The left wing panel of a camera aircraft slides onto its fuselage at a flat joint, and this piece closes the panel's inner end. Depths count from the joint face, positions aft of the nose and below the thrust line. It receives a 22 mm joiner sleeve (500 aft, 20 down), a 6 mm incidence pin 20 deep (630, 23), and a 16 x 6 mm tongue 21 deep (444, top 5 down) with an M5 screw from above, 13 deep. An 18 x 10 mm connector, 12 deep, sits at 530, 21, and a 14 x 6 mm hose coupling at 365, 18. An air probe, 11 mm at its collar and 8 behind, enters the leading edge 17 deep, 21 down. The wing section is 363 mm long and 52 deep, and its 0.8 mm skins reach over this piece. A 3 mm spar web starts 27 deep, 387 aft, and runs outward swept back 27.7 degrees. The sleeve pushes up 375 N, the pin down 155 N. Make 60 a year.

Six fittings have to stand true to one another, so they belong in one piece. Sintered PA12 makes all their pockets at once, in a wing-shaped outline, without tooling.

It is a shallow tray: a 2.5 mm wall at the joint and a 1.2 mm lip that the skins are glued to, reaching 25 mm into the panel. A 26 mm boss, 24 deep, holds the joiner's sleeve, and others back the pin and the tongue. The pin's hole has 0.1 mm of clearance and the tongue's socket 0.4 in width, as both are fixed in this side. The connector and the hose coupling sit against shoulders, so plugging in can't push them through.

The difference, 220 N, must reach the spar. A 3.9 mm tab therefore laps 35 mm along the spar's web, about 45 mm high, and the glue sees just 0.14 MPa. There is also a 26 mm hole through the end wall.

The model, in FreeCAD:

```python
"""Left root rib.

x points forward from the nose, so places aft of it are negative; y points left from the aircraft's middle, with the joint face at y = 160; z points up from the thrust line.
"""

import math
import FreeCAD as App
import Part
from FreeCAD import Vector

SEAM, LEAD_IN = 0.3, 0.8  # gap on each side of the joint face; chamfer at the mouth of a socket
END_WALL = 2.5
FRAME = 2
MAIN_FRAME = 3.5
PLY = 3
JOINT_Y, TIP_Y = 160, 1240
ROOT = (-320, -21, -683, -24.5, 30, 22)
TIP = (-913, -14.5, -1097, -12.5, 18, 14)
FOIL = [(0, 0), (0, 0.5), (0.04, 1.59), (0.11, 0.96), (0.6, 0.75), (1, 0)]  # Bezier points: share of the chord, share of the height
EDGE = 0.85
BOND = 0.9
PANEL_Y = (JOINT_Y + SEAM, 1235.5)
ROOT_RIB_Y = 185
SPAR_U, SPAR_Y, CAP = 0.47, (187, 1214), (8, 2)  # place of the spar along the section, its ends; carbon cap
JOINER = (-500, -20)
SLEEVE_D = 22
PIN, PIN_D = (-630, -23), 6  # incidence pin
PLUG, PLUG_SIZE = (-530, -21), (18, 10, 12)  # wing connector
TONGUE_X, TONGUE_Z, TONGUE, WING_SCREW_Y = -444, -5, (16, 42, 6), (147, 173)
PROBE = (177, -21)
COUPLING, COUPLING_SIZE = (-365, -18), (14, 6)  # joins the probe's two hoses as the left wing slides on


def foil_point(y, u, face, inset=0):
    """The left wing's upper (face 1) or lower (-1) surface; u runs from 0 at the nose to 1 at the trailing edge."""
    def outer(y, u):
        nose_x, nose_z, tail_x, tail_z, above, below = (a + (b - a) * (y - JOINT_Y) / (TIP_Y - JOINT_Y) for a, b in zip(ROOT, TIP))
        s, f = (sum(math.comb(5, k) * u ** k * (1 - u) ** (5 - k) * p[i] for k, p in enumerate(FOIL)) for i in (0, 1))
        return Vector(nose_x + s * (tail_x - nose_x), y, nose_z + s * (tail_z - nose_z) + face * (f * (above if face > 0 else below) + s * EDGE))
    p = outer(y, u)
    normal = (outer(y + 1, u) - p).cross(outer(y, u + 1e-5) - outer(y, u - 1e-5)).normalize() * face
    return p - Vector(normal.x, 0, normal.z) * (inset / (normal.x ** 2 + normal.z ** 2))


def foil_u(x, y):
    low, high = 0, 1
    for _ in range(22):
        u = (low + high) / 2
        low, high = (u, high) if foil_point(y, u, 1).x > x else (low, u)
    return u


def foil_z(x, y, face, inset=0):
    return foil_point(y, foil_u(x, y), face, inset).z


def spline(points):
    curve = Part.BSplineCurve()
    curve.interpolate(Points=points, Parameters=[float(k) for k in range(len(points))])
    return curve.toShape()


def closed(points):
    return Part.Wire([spline(points), Part.makeLine(points[-1], points[0])])


def foil_wire(y, inset=0, end=1):
    return closed([foil_point(y, end * abs(k) / 20, 1 if k >= 0 else -1, inset) for k in range(-20, 21)])


def wing(y0, y1, inset=0, end=1):
    """The left wing's body between two stations, or what lies inset under its surface, as far aft as end."""
    return Part.makeLoft([foil_wire(y, inset, end) for y in (y0, y1)], True, True)


def block(xs, ys, zs):
    return Part.makeBox(*(max(v) - min(v) for v in (xs, ys, zs)), Vector(min(xs), min(ys), min(zs)))


def peg(plane, d, z0, z1):
    return Part.makeCylinder(d / 2, z1 - z0, Vector(0, 0, z0)).transformed(plane.toMatrix())


def along_x(x, y, z):
    return App.Placement(Vector(x, y, z), App.Rotation(Vector(1, 1, 1), 120))


def along_y(x, y, z):
    return App.Placement(Vector(x, y, z), App.Rotation(Vector(1, 0, 0), -90))


def upright(x, y, z):
    return App.Placement(Vector(x, y, z), App.Rotation())


def rounded_rectangle(width, height, corner, z):
    x, y = width / 2 - corner, height / 2 - corner
    centres = [(x, y), (-x, y), (-x, -y), (x, -y)]
    arcs = [Part.makeCircle(corner, Vector(cx, cy, z), Vector(0, 0, 1), 90 * k, 90 * k + 90) for k, (cx, cy) in enumerate(centres)]
    edges = []
    for k, arc in enumerate(arcs):
        edges += [Part.makeLine(arcs[k - 1].Vertexes[-1].Point, arc.Vertexes[0].Point), arc]
    return Part.Wire(edges)


def socket(plane, width, height, depth, corner):
    """The room of a pocket with a lead-in."""
    section = rounded_rectangle(width, height, corner, LEAD_IN)
    mouth = rounded_rectangle(width + 4 * LEAD_IN, height + 4 * LEAD_IN, corner + 2 * LEAD_IN, -LEAD_IN)
    pocket = Part.Face(section).extrude(Vector(0, 0, depth - LEAD_IN))
    pocket = pocket.fuse(Part.makeLoft([mouth, section], True, True))
    return pocket.transformed(plane.toMatrix())


def spar_plane(u, ys):
    """The upright plane of a web: x runs out along the span, y up."""
    a, b = (foil_point(y, u, 1) for y in ys)
    way = Vector(b.x - a.x, b.y - a.y, 0).normalize()
    up = Vector(0, 0, 1)
    return App.Placement(Vector(a.x, a.y, 0), App.Rotation(way, up, way.cross(up), "XYZ"))


WING_SEATS = [upright(TONGUE_X, y, round(foil_z(TONGUE_X, y, 1) + 0.5, 1)) for y in WING_SCREW_Y]


def joint_bosses():
    """Bosses behind the wing joint's face."""
    ys = lambda depth: (JOINT_Y, JOINT_Y + depth)
    return [peg(along_y(JOINER[0], JOINT_Y, JOINER[1]), SLEEVE_D + 4, 0, 24), peg(along_y(PIN[0], JOINT_Y, PIN[1]), 11, 0, 23),
            block((TONGUE_X - 11, TONGUE_X + 11), ys(24), (TONGUE_Z - TONGUE[2] - 3, 20)), block((PLUG[0] - 11, PLUG[0] + 11), ys(PLUG_SIZE[2] + FRAME), (PLUG[1] - 7, PLUG[1] + 7))]


def joint_holes():
    """Sleeve, incidence pin, tongue, screw and connector at the wing joint. The tongue's socket has a lead-in."""
    face = lambda x, z: along_y(x, JOINT_Y + SEAM, z)
    pin = peg(face(*PIN), PIN_D + 0.1, -1, 20.5)
    tongue = socket(face(TONGUE_X, TONGUE_Z - TONGUE[2] / 2 - 0.15), TONGUE[0] + 0.4, TONGUE[2] + 0.3, TONGUE[1] / 2 + 0.5, 0.2)
    plug = [block((-x, x), (-y, y), (-1, z)).transformed(face(*PLUG).toMatrix())
            for x, y, z in ((PLUG_SIZE[0] / 2 + 0.1, PLUG_SIZE[1] / 2 + 0.1, PLUG_SIZE[2] - SEAM), (7, 3.8, 16))]
    return [peg(face(*JOINER), SLEEVE_D + 0.2, -1, 30), pin, tongue, peg(WING_SEATS[1], 5.5, -22, 1), *plug]


def coupling_seat():
    """The boss for one half of the hose coupling, and its pocket, which has a shoulder."""
    face, (d, depth) = along_y(COUPLING[0], JOINT_Y, COUPLING[1]), COUPLING_SIZE
    return peg(face, d + 3.5, 1, depth + 1.2), [peg(face, d + 0.2, -1, depth), peg(face, d - 3, 0, depth + 2)]


nose = along_x(foil_point(PROBE[0], 0, 1).x, *PROBE)
tab = block((-32, 35), (-60, 20), (-PLY / 2 - 0.1, -PLY / 2 - 4)).transformed(spar_plane(SPAR_U, SPAR_Y).toMatrix())
boss, seat = coupling_seat()

pocket = wing(PANEL_Y[0] + END_WALL, ROOT_RIB_Y + 1, BOND + 1.2, 0.96)
pocket = pocket.cut([*joint_bosses(), tab, peg(nose, 13, -15, 5), boss])

# glued to the spar's web, it takes the panel's shear into the rib
lap = tab.common(wing(ROOT_RIB_Y - 2, ROOT_RIB_Y + 50, BOND + CAP[1] + 0.4, 0.93))

rib = wing(PANEL_Y[0], ROOT_RIB_Y, BOND, 0.985).cut(pocket)
rib = rib.fuse([peg(WING_SEATS[1], 12, -4, 0), lap])
rib = rib.cut(joint_holes())
rib = rib.cut(peg(along_y(-410, JOINT_Y, COUPLING[1]), 26, -1, MAIN_FRAME + 1))
rib = rib.cut([peg(nose, 8.2, -16, 5), peg(nose, 11.4, -4.3, 8), *seat])

result = rib.removeSplitter()
Part.show(result)
```
